A ground radar sends 1.97 to 2.2 GHz down a round tube. The tube's body is plastic, so it needs a conducting wall, and that wall is your piece. The field in it should have one mode only over the whole band.

Datum: the tube's open mouth, at the bottom. The plastic body has a seat 101.4 mm in diameter, on ribs and a ring, and the wall is glued into it. A flat metal end plate, 101 mm in diameter, closes the top with its underside at 192.5 mm and is soldered on. A feed socket with a 9 mm barrel enters from the side at 126 mm and must make contact with the wall. The mouth faces wet grass from close above. There is no load beyond handling. Two a year.

The bore decides the modes. At 100.1 mm the first mode passes from 1.76 GHz and the next from 2.29 GHz, so only one travels between 1.97 and 2.2 GHz.

The wall is 0.46 mm copper, cut flat with its socket hole, then rolled to 101 mm outside and joined along one seam opposite the hole. The signal flows in the first few thousandths of a millimetre; the rest of the thickness keeps the tube round while it is handled. Copper also takes the solder of the end plate.

Outside, 0.2 mm a side is left for glue. The length is 192.5 mm, so the wall's end meets the plate. The socket hole is 9.1 mm, close enough for conducting glue to bridge the gap, and the socket sets the liner's angle while the glue is wet.

The model, in build123d:

```python
"""Waveguide liner."""

from build123d import *

FOIL = 0.46
MOUTH_Z = 68
ANTENNA_TOP = 265
BAND_D = 136
ANTENNA_ROOF = 4
LINER_D = 101  # its bore of 100 passes TE11 from 1.76 GHz and TM01 only from 2.29, so the band of 1.97 to 2.2 has one mode
PROBE_Z = 194
SOCKET_D = 9
CUT = Mode.SUBTRACT
SIDE = Plane.XZ
ORIGIN = [(0, 0)]


def boss(d, z0, z1, at=ORIGIN, plane=Plane.XY, mode=Mode.ADD):
    with Locations(*[plane.location * Pos(u, v, (z0 + z1) / 2) for u, v in at]):
        Cylinder(d / 2, abs(z1 - z0), mode=mode)


def holes(d, z0, z1, at=ORIGIN, plane=Plane.XY):
    boss(d, z0, z1, at, plane, CUT)


def outline(points, r=0, inset=0):
    with BuildSketch() as sketch:
        Polygon(*points, align=None)
        if inset:
            offset(amount=-inset, kind=Kind.INTERSECTION)
        if r:
            fillet(sketch.vertices(), r)
    return sketch.sketch


def spin(profile, r=0, mode=Mode.ADD):
    """Revolves a profile of (diameter, z) about z."""
    revolve(Plane.XZ.location * outline([(d / 2, z) for d, z in profile], r), Axis.Z, mode=mode)


height = ANTENNA_TOP - ANTENNA_ROOF - FOIL - MOUTH_Z
with BuildPart() as p:
    spin([(LINER_D, 0), (LINER_D, height), (LINER_D - 2 * FOIL, height), (LINER_D - 2 * FOIL, 0)])
    holes(SOCKET_D + 0.1, -BAND_D, 0, [(0, PROBE_Z - MOUTH_Z)], SIDE)

result = p.part
```
